- Upper housing of a window cleaning robot, lifted by its sides; 1.2 kg. 30,000 a year.
- Datum: glass z = 0, body's middle x = y = 0, long axis y, mm.
- Chassis rim at z 35: end radii 68.5 about y = ±74, half waist 62.5. Its rebate is 2.2 deep and starts 1.1 inside the edge. The rim is open at the +y end for the rope, 19 wide and flared to 24, and at +x from y 68.5 to 102 for the water tank's filler.
- Six 2.9 thread-forming screws stand 7.5 out of towers: tops z 45 at (±35, ±120), z 58 at (43, 22) and (-43, -22).
- Oval cover, 80.5 x 186.5 x 2, flush with a crown of R1300 that peaks at z 71. Eight hooks at (±36, ±48) and (±27, ±72) catch 8 below the crown. A gate tab, 4 wide and 1.2 high, hangs under the cover's edge at +x, y = 0.
- M8 power socket at (0, -132.5, 56.2), leaning 40° outward; wall under its nut at most 5.
- Rope pin, 4 across, at (0, 133), top z 51.4; half of a 380 N jerk along +y.
- Battery foam near (-50, -70), top z 51.3, to be pressed lightly.

The shell is a large visible cover with many inside fittings, so it is moulded in ABS, 2.4 mm thick on top and 2.8 at the flanks. The flanks lean in toward the top, which frees them from the mould. Each has a finger recess 3 mm deep for lifting; its upper edge is an undercut, so a slide forms it.

A tongue 2 mm deep stands in the chassis's rebate and lines up the seam. Screw bosses meet the six towers, with holes 10.3 mm deep for 7.5 mm of screw. The cover rests on a ledge 2 mm thick, with a catch for each hook.

The rope pin enters its boss by 15.4 mm: 190 N / (4 x 15.4) = 3 MPa on average. The hole's draft leaves it 4.4 mm across at the mouth and 4.1 at the end, so the pin bears at its top first: on 4 mm of its length that makes 190 N / (4 x 4) = 12 MPa, and ABS yields at about 40. A web leads that pull into the end wall. Two ribs press the battery's foam by 0.6 mm. The socket's hole slants 40° to the mould's opening, so it is drilled afterwards, through a wall of 3.6 mm.

The model, in build123d:

```python
"""Shell."""

import math
from build123d import *

END_Y = 74
FLOOR_Z, SEAM_Z, TOP_Z = 20, 35, 71
BAND = [(FLOOR_Z, 66.6, 60.7), (SEAM_Z, 68.5, 62.5)]
FLANK = [BAND[1], (52, 66, 57), (73, 62, 47)]
CROWN_R = 1300  # the top is one arc along the body
PLATEAU_R = 49.5
COVE_R = (54, 59, 66)  # the hollow shoulder: angle from the tip, then its depth under the crown at these radii
COVE = [(0, 5, 8.5, 11.9), (25, 4.7, 7.9, 10.6), (50, 3.9, 6, 7.1), (70, 3.2, 4.3, 4.5), (88, 2.2, 2.5, 2.2), (104, 0.4, 0.2, 0), (116, -1.3, -1.5, -1.6)]
GRIP = [(0, 68.7), (22, 68.5), (45, 67.9), (46.6, 66.8), (46, 64.9), (39.5, 60.2), (30, 54.8), (16, 50.3), (0, 48.6)]  # half the finger recess's rim: y, z
GRIP_DEEP, GRIP_APEX = 3, (18, 66.5)  # its walls run toward this x and z
OVAL = (40.5, 93.5, 3)  # the top cover's opening: half width, half length, fullness
INLET_AT, INLET_TILT = (0, -132.5, 56.2), 40
SHELL_WALL, FLANK_WALL, CHASSIS_WALL, COVER_WALL = 2.4, 2.8, 2.8, 2
DRAFT = 1
DECK_Z = FLOOR_Z + CHASSIS_WALL  # the chassis floor's upper face
COVE_BLEND = [(-4, 0, 0.4), (-2, 0.02, 0.1), (0, 0.13, 0)]  # inside the shell: from the plateau's rim, share of the shoulder's first depth, lift
TOWERS = [*[((s * 35, t * 120), 45) for t in (1, -1) for s in (1, -1)], ((43, 22), 58), ((-43, -22), 58)]  # place, height
GATE_PAD = (4, 1.6)
GATE_TAB, GATE_ROOM = (1, 4, 1.2), 1  # the cover is gated into a tab under its edge: thick, wide, high; the room round it in the shell
HOOKS = [(36, 48), (27, 72)]  # the cover's snap hooks, four of each
HOOK_W = 6
HOOK_DROP = 8
ROPE_Y = 133
ROPE_WAY_R = 9
ROPE_CHEEK_R = 2.5
ROPE_PIN_Z, ROPE_PIN_L = 21.4, 30
PILOT_29 = 2.3
BOSS_29 = 6.2
FILLER_WELL = (68.5, 102)
BATTERY = (26, 52, 25)
BATTERY_AT = (-44, -70, DECK_Z + 1.5)
INLET_HOLE, INLET_PANEL = 8.1, 3.6  # the wall under the inlet's nut
INLET = Pos(INLET_AT) * Rot(INLET_TILT, 0, 0)


def turned(profile, at=(0, 0)):
    """A profile of (radius, z), revolved about the upright through at."""
    return Solid.revolve(Face(Wire.make_polygon([(r, 0, z) for r, z in profile])), 360, Axis.Z).translate((*at, 0))


def rod(at, z0, z1, d):
    return turned([(0, z0), (d / 2, z0), (d / 2, z1), (0, z1)], at)


def post(at, root, tip, d, draft=DRAFT):
    """A drafted boss or core, d across at its tip."""
    return turned([(0, root), (d / 2 + abs(tip - root) * math.tan(math.radians(draft)), root), (d / 2, tip), (0, tip)], at)


def pilot(at, mouth, end, d, lead=0.4, draft=0):
    """A cored hole with a lead-in, d across at half its depth."""
    taper = abs(end - mouth) / 2 * math.tan(math.radians(draft))
    return turned([(0, mouth), (d / 2 + taper + lead, mouth), (d / 2 + taper, mouth + math.copysign(lead, end - mouth)), (d / 2 - taper, end), (0, end)], at)


def rib(x0, x1, y0, y1, root, tip, draft=DRAFT):
    """A drafted block, of the given size at its tip."""
    rim = lambda z, g: Wire.make_polygon([(x0 - g, y0 - g, z), (x1 + g, y0 - g, z), (x1 + g, y1 + g, z), (x0 - g, y1 + g, z)])
    return Solid.make_loft([rim(root, abs(tip - root) * math.tan(math.radians(draft))), rim(tip, 0)], ruled=True)


def plan(z, end_r, waist, inset=0):
    hollow = (END_Y ** 2 / (end_r - waist) - end_r - waist) / 2
    share = (end_r - inset) / (end_r + hollow)
    x, y = share * (waist + hollow), END_Y * (1 - share)
    corners = [(x, -y, z), (x, y, z), (-x, y, z), (-x, -y, z)]
    middles = [(waist - inset, 0, z), (0, END_Y + end_r - inset, z), (inset - waist, 0, z), (0, inset - END_Y - end_r, z)]
    return Wire([Edge.make_three_point_arc(corners[k], middles[k], corners[(k + 1) % 4]) for k in range(4)])


def band(z0, z1, inset=0):
    """The chassis's outside between two heights."""
    row = lambda z: [a + (b - a) * (z - FLOOR_Z) / (SEAM_Z - FLOOR_Z) for a, b in zip(*BAND)]
    return Solid.make_loft([plan(*row(z), inset) for z in (z0, z1)], ruled=True)


def flank(inset=0):
    return Solid.make_loft([plan(*row, inset) for row in FLANK])


def crown(y):
    return TOP_Z - CROWN_R + math.sqrt(CROWN_R ** 2 - y ** 2)


def above_crown(drop=0):
    """All that lies over the crown, lowered by drop."""
    with BuildPart() as sky:
        with BuildSketch(Plane.YZ):
            with BuildLine():
                arc = ThreePointArc((-190, crown(190) - drop), (0, TOP_Z - drop), (190, crown(190) - drop))
                Polyline(arc @ 1, (190, 120), (-190, 120), arc @ 0)
            make_face()
        extrude(amount=110, both=True)
    return sky.part


def coves(inset=0, blended=False):
    """What the two hollow shoulders take away; blended: they roll into the plateau without a crease."""
    sections = []
    for angle, *deep in [(-row[0], *row[1:]) for row in COVE[:0:-1]] + COVE:
        sin, cos = math.sin(math.radians(angle)), math.cos(math.radians(angle))
        rim = min(deep[0], 0)
        radii = [PLATEAU_R - 2, PLATEAU_R, *COVE_R, 72]
        depths = [rim - max(0.7 * deep[0], 1.2), rim, *deep, deep[2] + 0.45 * (deep[2] - deep[1])]
        if blended:
            radii[:2] = [PLATEAU_R + out for out, _, _ in COVE_BLEND]
            depths[:2] = [rim + share * max(deep[0], 0) - lift for _, share, lift in COVE_BLEND]
        curve = [Vector((r - 0.6 * inset) * sin, END_Y + (r - 0.6 * inset) * cos, crown(END_Y + r * cos) - d - inset) for r, d in zip(radii, depths)]
        back = [curve[-1], *[Vector(p.X, p.Y, 80) for p in (curve[-1], curve[0])], curve[0]]
        sections.append(Wire([Edge.make_spline(curve, parameters=radii), *[Edge.make_line(a, b) for a, b in zip(back, back[1:])]]))
    cove = Solid.make_loft(sections)
    return [cove, cove.rotate(Axis.Z, 180)]


def grip_cone(grow=0, reach=66):
    """The walls of the finger recess on +x, carried on outward."""
    apex, rays = Vector(GRIP_APEX[0], 0, GRIP_APEX[1]), []
    rim = [Vector(-GRIP[1][0], GRIP[1][1]), *map(Vector, GRIP), Vector(-GRIP[-2][0], GRIP[-2][1])]
    for before, point, after in zip(rim, rim[1:], rim[2:]):
        y, z, _ = point + ((point - before).normalized() + (after - point).normalized()).normalized().rotate(Axis.Z, 90) * 1.3 * grow
        lean = (z - SEAM_Z) / (TOP_Z - SEAM_Z)
        x = FLANK[0][2] - 9.4 * lean - 4.9 * lean ** 2 + y ** 2 * (1.1 + 1.4 * lean + lean ** 2) / 1000  # the flank there
        rays.append((Vector(x, y, z) - apex) / (x - apex.X))
    sections = []
    for x in (38, reach):
        points = [apex + ray * (x - apex.X) for ray in rays]
        others = [Vector(p.X, -p.Y, p.Z) for p in points]
        lip, bowl = Edge.make_spline(others[2:0:-1] + points[:3]), Edge.make_spline(points[4:] + others[-2:3:-1])
        sections.append(Wire([lip, Edge.make_three_point_arc(*points[2:5]), bowl, Edge.make_three_point_arc(*others[4:1:-1])]))
    return Solid.make_loft(sections, ruled=True)


def grips(inset=0):
    """What the two finger recesses take away."""
    recess = grip_cone(inset) - flank(GRIP_DEEP + inset)
    return [recess, recess.rotate(Axis.Z, 180)]


def squircle(shape, z, grow=0):
    a, b, full = shape
    turns = [math.radians(t) for t in (10, 25, 45, 65, 80)]
    middle = [((a + grow) * math.cos(t) ** (2 / full), (b + grow) * math.sin(t) ** (2 / full), z) for t in turns]
    quarter = Edge.make_spline([(a + grow, 0, z), *middle, (0, b + grow, z)], [(0, 1, 0), (-1, 0, 0)])
    return Wire([quarter, quarter.mirror(Plane.YZ), quarter.rotate(Axis.Z, 180), quarter.mirror(Plane.XZ)])


def squircle_block(shape, z0, z1, grow=0, grow_top=None):
    return Solid.make_loft([squircle(shape, z0, grow), squircle(shape, z1, grow if grow_top is None else grow_top)], ruled=True)


def skin(top=0, side=0, corner=0):
    """The white body, or the room inside walls of these thicknesses, rounded where the shoulders meet flank and plateau."""
    with BuildPart() as body:
        add(flank(side))
        add(coves(top, corner > 0), mode=Mode.SUBTRACT)
        if corner:
            fillet(body.edges().filter_by(lambda edge: abs((edge @ 0.5).Y) > END_Y + PLATEAU_R and (edge @ 0.5).Z > SEAM_Z + 1), corner)
        for cutter in [above_crown(top), *grips(side)]:
            add(cutter, mode=Mode.SUBTRACT)
    return body.part


def hook_places():
    return [Pos(s * x, t * y) * Rot(0, 0, 90 - 90 * s) for x, y in HOOKS for s in (1, -1) for t in (1, -1)]


def gate_room(start, end, seat):
    """A notch through the seat on which the cover lies, for its tab."""
    half = GATE_TAB[1] / 2 + GATE_ROOM
    return rib(start, end, -half, half, seat - 3, seat + 0.2, 5)


def cover_gate_room():
    return gate_room(HOOKS[0][0] - 0.5, OVAL[0] + GATE_ROOM, TOP_Z - COVER_WALL)


def rope_way(z0, z1, r, draft, flare=True):
    """A U about the rope's pin, open toward +y, r wide on each side at z0."""
    def outline(z, r):
        y, cheek = END_Y + BAND[0][1] - 2.2, ROPE_CHEEK_R
        back = Edge.make_three_point_arc((-r, ROPE_Y, z), (0, ROPE_Y - r, z), (r, ROPE_Y, z))
        if flare:
            arc = Edge.make_tangent_arc((r, y, z), (0, 1, 0), (r + cheek, y + cheek, z))
            side = [Edge.make_line((r, ROPE_Y, z), arc @ 0), arc, Edge.make_line(arc @ 1, (r + cheek, 200, z))]
        else:
            side = [Edge.make_line((r, ROPE_Y, z), (r, 200, z))]
        end = side[-1] @ 1
        return Wire([back, *side, Edge.make_line(end, (-end.X, end.Y, z)), *[edge.mirror(Plane.YZ) for edge in side[::-1]]])
    return Solid.make_loft([outline(z0, r), outline(z1, r + abs(z1 - z0) * math.tan(math.radians(draft)))], ruled=True)


def shell_blank():
    """As moulded: the inlet's slanted hole is drilled afterwards."""
    ledge = COVER_WALL + 2
    with BuildPart() as room:
        add(skin(SHELL_WALL, FLANK_WALL, FLANK_WALL / 2))
        with BuildPart(mode=Mode.SUBTRACT):  # the ledge under the cover
            add(squircle_block(OVAL, 58, 75, 2))
            add(rib(-56, 56, -34, 34, 75, 58))
            add(above_crown(ledge), mode=Mode.INTERSECT)
        add([post(at, 75, z, BOSS_29, 0.6) for at, z in TOWERS], mode=Mode.SUBTRACT)
        add([post((0, ROPE_Y), 65, SEAM_Z + 1, 7, 0.6), rib(-0.9, 0.9, ROPE_Y, ROPE_Y + 12, 65, SEAM_Z + 1, 0.6)], mode=Mode.SUBTRACT)  # a web leads the rope's pull into the end wall
        add(rope_way(SEAM_Z + 0.1, 65, ROPE_WAY_R + 1.3, 0.6, False) - rope_way(SEAM_Z + 0.1, 65, ROPE_WAY_R + 0.2, -0.6, False), mode=Mode.SUBTRACT)  # shuts the rope out of the housing
        add([Pos(0, ROPE_Y) * Rot(0, 0, -60 * k) * rib(2, ROPE_WAY_R + 0.7, -0.5, 0.5, 65, SEAM_Z + 1, 0.6) for k in (0.25, 1.5, 2.75)], mode=Mode.SUBTRACT)  # and keeps its end down
        add(INLET * turned([(0, -INLET_PANEL), (6.2, -INLET_PANEL), (9.5, -0.8), (0, -0.8)]), mode=Mode.SUBTRACT)
        press_z = BATTERY_AT[2] + BATTERY[2] + 1.4
        add([rib(-54, -46, y - 0.55, y + 0.55, 75, press_z, 0.6) for y in (-58, -78)], mode=Mode.SUBTRACT)  # hold the battery down
    with BuildPart() as shell:
        add(skin())
        add(room.part, mode=Mode.SUBTRACT)
        with BuildPart():  # the tongue that stands in the chassis
            add(band(SEAM_Z - 2, SEAM_Z, 1.25))
            add(Solid.make_loft([plan(z, *BAND[1][1:], inset) for z, inset in ((SEAM_Z - 2, 2.65), (SEAM_Z, 2.7))], ruled=True), mode=Mode.SUBTRACT)
            gap = ROPE_WAY_R + ROPE_CHEEK_R
            add([rib(-gap, gap, ROPE_Y, 200, SEAM_Z - 2, SEAM_Z, 5), rib(45, 100, FILLER_WELL[0] - 0.5, FILLER_WELL[1] + 0.5, SEAM_Z - 2, SEAM_Z, 5)], mode=Mode.SUBTRACT)  # for rope and filler
        add(rib(-GATE_PAD[0] / 2, GATE_PAD[0] / 2, END_Y + BAND[1][1] - 1, END_Y + BAND[1][1] + 0.05, SEAM_Z, SEAM_Z + GATE_PAD[1]))  # where the gate is cut
        add(squircle_block(OVAL, 58, 75) & above_crown(COVER_WALL), mode=Mode.SUBTRACT)
        with BuildSketch(Plane.XY.offset(58)):
            for x, y in HOOKS:
                RectangleRounded(2 * x, 2 * y + HOOK_W + 8, 3.5)
            RectangleRounded(32, 174, 5)
        extrude(amount=17, mode=Mode.SUBTRACT)
        add(cover_gate_room(), mode=Mode.SUBTRACT)
        for place in hook_places():  # a catch for each hook
            z = crown(place.position.Y)
            add(place * rib(0.1, 1.7, -HOOK_W / 2, HOOK_W / 2, z - ledge + 0.6, z - HOOK_DROP, 1.5))
        add([pilot(at, z, z + 10.3, PILOT_29, draft=0.6) for at, z in TOWERS], mode=Mode.SUBTRACT)
        add(pilot((0, ROPE_Y), SEAM_Z + 1, ROPE_PIN_Z + ROPE_PIN_L + 0.6, 4.25, 0.5, 0.6), mode=Mode.SUBTRACT)  # its end keeps the pin in
        add(INLET * turned([(0, 0), (4.8, 0), (7, 2), (0, 2)]), mode=Mode.SUBTRACT)  # the inlet's seat
    return shell.part


with BuildPart() as shell:
    add(shell_blank())
    add(INLET * rod((0, 0), -INLET_PANEL - 2, 2, INLET_HOLE), mode=Mode.SUBTRACT)

result = shell.part
```
